- Closes the open top of a cast tub at the front of a spraying drone. The tub holds live cables.
- Datum: middle of the tub's rear edge, x forward, y sideways. The part is symmetrical about x.
- Tub rim: rear edge at x = 0, out to y = 192. Front edge at x = 80, out to y = 133. Between them a slanting side faces 57 degrees from forward, with its top edge from (104, 169) to (38, 212). The rim is at least 3 mm wide, and 6 mm along the slanting sides. In the middle of the rear edge a rubber plug fills a 78 mm wide notch up to the lid.
- M5 threads in the rim's bosses at (6, 45), (6, 98), (6, 132), (6, 188.5), (74, 98) and (75.5, 136), and mirrored.
- Two 70 g electronic modules stand on top, each on two M4 screws, at x = 52.5, y = 13 and 71, and mirrored. Nobody can reach a nut underneath.
- Vibration, pesticide mist, daily hosing. Hands touch the outer edge.
- 25,000 a year.

The lid is a flat sheet with holes, so at this volume I blank and pierce it from 5052-H32, which resists corrosion well, and anodise it.

It is 3 mm thick. Along the front edge the two middle screws are 196 mm apart, and the sheet has to stay flat there without a flange. The same thickness takes press-in M4 nuts for the modules, in four 5.4 mm holes, so their screws go in from above.

The outline follows the rim, with 6 mm corner radii. At the rear end of each slanting side its corner, before rounding, lies at (36.3, 211), 41.6 mm along the side from (71.2, 188.4); the front corner lies 38 mm from there. With 38 mm at the rear too, the rear corner would lie at (39.3, 209.1), and the edge would run up to 3 mm inside the rim's and cover only 0.5 mm of the wall, which the screws' play and the casting's scatter can use up. Twelve 5.5 mm holes leave the M5 screws some play for the casting's scatter. The upper outer edge gets a 0.5 mm chamfer, because hands reach it.

Bare sheet on a cast rim would let the hose's water in to the live cables, most easily along the 196 mm without a screw. So the lid is screwed down on an unbroken bead of neutral-curing silicone, round the whole rim and across the rubber plug, with a ring of it round each of the twelve M5 holes: they lie inward of the rim, so water that creeps under a screw's head would get past a bead on the rim alone. Whoever opens the tub has to cut the silicone and lay it anew. The modules' nuts are open to the tub, so their M4 screws are set with thread locker, which fills the threads. The model below shows neither the silicone nor the thread locker.

The part in build123d (millimetres):

```python
"""Front lid of the tub. The middle of the tub's rear edge lies at x = 262 here, and the lid's underside at z = 0. It is bedded on silicone, which is not drawn. The lines for rear = 1 belong to another lid and are not used."""

import math
from collections import namedtuple
from build123d import *

SIDES = (1, -1)  # left, right
X = Vector(1, 0, 0)
Z = Vector(0, 0, 1)
PITCH = {3: 0.5, 4: 0.7, 5: 0.8, 6: 1, 8: 1, 10: 1, 14: 1.5, 20: 1.5, 36: 2}  # of the threads that are used
CLEAR = {3: 3.4, 4: 4.5, 5: 5.5, 6: 6.6, 8: 8.2}
CLINCH = {4: 5.4, 5: 6.4}  # holes for self-clinching nuts
YOKE_BACK = 262
YOKE_FRONT = 342
LID_T = 3
LID_BREAK = 0.5
YOKE_PLAN = [(YOKE_FRONT, 133), (369, 174), (306, 215), (YOKE_BACK, 192)]
FACE_AT = (331, 185)
LEG_BOSSES = [(268, 132), (337.5, 136), (268, 188.5)]
LID_BOSSES, HATCH_Y = [(268, 98), (336, 98), (268, 45)], 110
HOSE_WAY, COAX_WAY, LID_DRAIN = (316, 76), (280, 58), (332, 87)  # in the rear lid
LID_SOCKETS = {"left pump": (292, 40), "right pump": (292, -40), "meter": (328, 55), "cell": (326, 34), "radar": (326, -34)}
ARM_HEADING = 57
CELL_PITCH = 15
REAR_CELL_X = -285
MODULE_AT = (314.5, 42)
MODULE_EAR = 29
CUT = Mode.SUBTRACT
Bore = namedtuple("Bore", "at along d depth kind", defaults=["drilled"])  # kind: drilled, reamed or tapped


def tan(degrees):
    return math.tan(math.radians(degrees))


def polar(r, degrees):
    return r * math.cos(math.radians(degrees)), r * math.sin(math.radians(degrees))


def both(half):
    """The points of the left half, then those of the right half."""
    return [*half, *((p[0], -p[1], *p[2:]) for p in reversed(half))]


def outline(corners, r=0, inset=0):
    """A polygon with round corners; a corner is (x, y) or (x, y, its own radius)."""
    with BuildSketch() as sketch:
        points = [c[:2] for c in corners]
        area = sum(a[0] * b[1] - a[1] * b[0] for a, b in zip(points, points[1:] + points[:1]))
        Polygon(*(points if area > 0 else points[::-1]), align=None)
        for c in corners:
            if radius := c[2] if len(c) > 2 else r:
                fillet(sketch.vertices().sort_by_distance((*c[:2], 0))[0], radius)
        if inset:
            offset(amount=-inset)
    return sketch.sketch


def prism(sketch, z0, z1, draft=0, mode=Mode.ADD):
    """The sketch at z0, drawn up or down to z1, narrowing by the draft."""
    return extrude(Pos(0, 0, z0) * sketch, abs(z1 - z0), dir=Z * math.copysign(1, z1 - z0), taper=draft, mode=mode)


def pegs(spots, d, z0, z1, draft=0, mode=Mode.ADD, place=Location()):
    """Round bosses or holes, d across at z0, narrowing by the draft toward z1."""
    end, plane = d / 2 - abs(z1 - z0) * tan(draft), Plane((0, 0, z0), X, Z * (z1 - z0))
    peg = Solid.make_cone(d / 2, end, abs(z1 - z0), plane) if draft else Solid.make_cylinder(end, abs(z1 - z0), plane)
    add([place * Pos(*spot) * peg for spot in spots], mode=mode)


def drill(holes):
    """Threads are plain at the major diameter; the tap drill goes two pitches deeper."""
    cores = [h._replace(d=h.d - PITCH[h.d], depth=h.depth + 2 * PITCH[h.d]) for h in holes if h.kind == "tapped"]
    for some in filter(None, (holes, cores)):
        add([Solid.make_cylinder(h.d / 2, h.depth, Plane(h.at, z_dir=h.along)) for h in some], mode=CUT)


CELL_SCREWS = [(0, 0), (CELL_PITCH, 0)]
REAR_CELL_SCREWS = [(-REAR_CELL_X - x, y) for x, y in CELL_SCREWS]


def lid_holes(rear):
    spots = REAR_CELL_SCREWS if rear else both([(MODULE_AT[0], MODULE_AT[1] + s * MODULE_EAR) for s in SIDES])
    return [Bore((*p, LID_T), -Z, CLINCH[4], LID_T + 2) for p in spots]


def lid_plan():
    """A slanting side reaches further to its rear end than to its front end, so that both corners lie over the rim."""
    edge = [(FACE_AT[0] + dx + ex, FACE_AT[1] + dy + ey) for s, reach in ((-1, 38), (1, 41.6)) for dx, dy in [polar(4, ARM_HEADING)] for ex, ey in [polar(reach, ARM_HEADING + 90 * s)]]
    return outline(both([YOKE_PLAN[0], *edge, YOKE_PLAN[3]]), 6)


rear = 0
machined = True

with BuildPart() as lid:
    prism(outline(both([(YOKE_FRONT, HATCH_Y), (YOKE_BACK, HATCH_Y)]), 2) if rear else lid_plan(), 0, LID_T)
    pegs(both(LEG_BOSSES + LID_BOSSES), CLEAR[5], 0, LID_T, mode=CUT)
    for spots, d in ((both([HOSE_WAY]), 14), ([COAX_WAY], 8), (LID_SOCKETS.values(), CLEAR[8]), (both([LID_DRAIN]), 3)) if rear else ():
        pegs(spots, d, 0, LID_T, mode=CUT)
    if machined:
        drill(lid_holes(rear))
    if machined and not rear:
        chamfer(lid.faces().sort_by(Axis.Z)[-1].outer_wire().edges(), LID_BREAK)

result = lid.part
```
